This displacer moves 24 mm in a cold head's second cylinder, 72 times a minute, in dry helium. It holds 40 cm³ of bismuth shot between two filter discs, 25 x 2 mm. Heights are from the cold floor, at the bottom of the stroke.

The bore is copper, 32.2 mm, up to 36 mm, then steel, 32 mm, up to 142 mm. The first displacer has a 22 mm socket from 146 to 162 mm, with a 6 mm cross pin at 154 mm. Helium enters below that socket at 80 K and must sweep the copper as it leaves at 20 K.

Two split seal rings, together 4 mm wide and 1.5 mm thick, run on the steel over a 0.3 mm expander. An M26 x 1 plug, threaded for 8 mm, closes the lower end; its post holds the lower filter 17.5 mm above that end.

Drag stays below 80 N. We need 300 a year.

The ends are 60 K apart, so the body must conduct little. Phenolic laminate does, and turns well from rod. Round the shot its wall is 3.35 mm and leaks about 0.2 W/(m·K) × 0.000298 m² × 60 K / 0.083 m = 0.04 W.

The body is 31.7 mm across, 0.15 mm clear of the steel. Below the outlets it is 31.4 mm, which leaves 0.4 mm in the copper bore. Six 2.5 mm holes, 16 mm above the tip, open into a shallow groove that spreads the gas round this gap.

The seal groove starts 110 mm above the tip. There the 25 mm shot bore has ended and only an 8 mm gas passage runs inside, so the groove doesn't weaken a thin wall. At the top of the stroke the seals are still 2.8 mm below the end of the steel.

A 21.6 mm neck enters the 22 mm socket, with a 6.1 mm hole for the pin. This play lets the displacer centre itself in its own bore. Cross holes of 4 mm in the neck admit the helium.

The part in build123d (millimetres):

```python
"""Second displacer. z = 0 is its tip, 1 mm above the cold floor at the bottom of the stroke."""

from build123d import *

STROKE = 24
END_GAP = 1
BORE_2 = 32
THROW = STROKE / 2
STATION_1_Z = 250
STATION_2_Z = 111
STATION_2_FLOOR = 6
COLD_L = 36
STATION_FLOOR = 12
TUBE_1_Z, TUBE_2_Z = STATION_1_Z + STATION_FLOOR, STATION_2_Z + STATION_2_FLOOR + COLD_L
DISP_1_Z, DISP_2_Z = TUBE_1_Z + END_GAP + THROW, TUBE_2_Z - COLD_L + END_GAP + THROW
DISP_2_D = 31.7
SEAL_T = 1.5
SEAL_GROOVE = 4.2
GAS_HOLE = 4
LINK_D = 22
LINK_DEPTH = 16
LINK_PIN = (6, 40)
LINK_PIN_Z = 8
DISP_2_L, DISP_2_BODY = DISP_1_Z + LINK_DEPTH - 1 - DISP_2_Z, 122
DISP_2_PIN_Z = DISP_1_Z + LINK_PIN_Z - DISP_2_Z
DISP_2_INLET_Z = 138
SEAL_2_Z = 110
PACK_2_D = 25
PACK_2_TOP = 104
PLENUM_2_D = 22
PLENUM_2_H = 3
PLUG_THREAD = (26, 1)
PLUG_L = 8
PLUG_TOP = 14.5
PLUG_POST = 9
TIP_D, OUTLET_D, OUTLET_Z = BORE_2 - 0.6, 2.5, PLUG_TOP + PLENUM_2_H / 2
PACK_2_Z = PLUG_TOP + PLENUM_2_H
EXPANDER_T = 0.3
SIX = range(0, 360, 60)
RIGHT = Rot(0, 90, 0)


def disc(d, z0, z1, mode=Mode.ADD):
    with Locations((0, 0, (z0 + z1) / 2)):
        Cylinder(d / 2, abs(z1 - z0), mode=mode)


def bore(d, z0, z1, at=((0, 0),)):
    with Locations(*at):
        disc(d, z0, z1, Mode.SUBTRACT)


def cross_hole(d, z, start, end, angles=(0,)):
    bore(d, start, end, [Pos(0, 0, z) * Rot(0, 0, a) * RIGHT for a in angles])


def turned(*points, mode=Mode.ADD):
    """Revolves a half section of (diameter, z) points."""
    with BuildSketch(Plane.XZ, mode=Mode.PRIVATE) as half:
        Polygon(*[(d / 2, z) for d, z in points], align=None)
    add(revolve(half.sketch, Axis.Z, mode=Mode.PRIVATE), mode=mode)


def groove(d, z0, z1):
    turned((d, z0), (d + 12, z0), (d + 12, z1), (d, z1), mode=Mode.SUBTRACT)


with BuildPart() as p:
    disc(DISP_2_D, OUTLET_Z, DISP_2_BODY)
    disc(TIP_D, 0, OUTLET_Z)  # the gas sweeps the heat station through this gap
    groove(TIP_D - 1.4, PLUG_TOP, PACK_2_Z)
    disc(LINK_D - 0.4, 0, DISP_2_L)
    groove(BORE_2 - 2 * (SEAL_T + EXPANDER_T) - 0.2, SEAL_2_Z, SEAL_2_Z + SEAL_GROOVE)
    bore(PACK_2_D, 0, PACK_2_TOP)
    bore(PLENUM_2_D, 0, PACK_2_TOP + PLENUM_2_H)
    cross_hole(OUTLET_D, OUTLET_Z, PLUG_POST, BORE_2, SIX)
    bore(PLUG_THREAD[0], 0, PLUG_L + 2)
    bore(8, 0, DISP_2_L)
    cross_hole(GAS_HOLE, DISP_2_INLET_Z, -LINK_D, LINK_D)
    cross_hole(LINK_PIN[0] + 0.1, DISP_2_PIN_Z, -LINK_D, LINK_D)

result = p.part
```
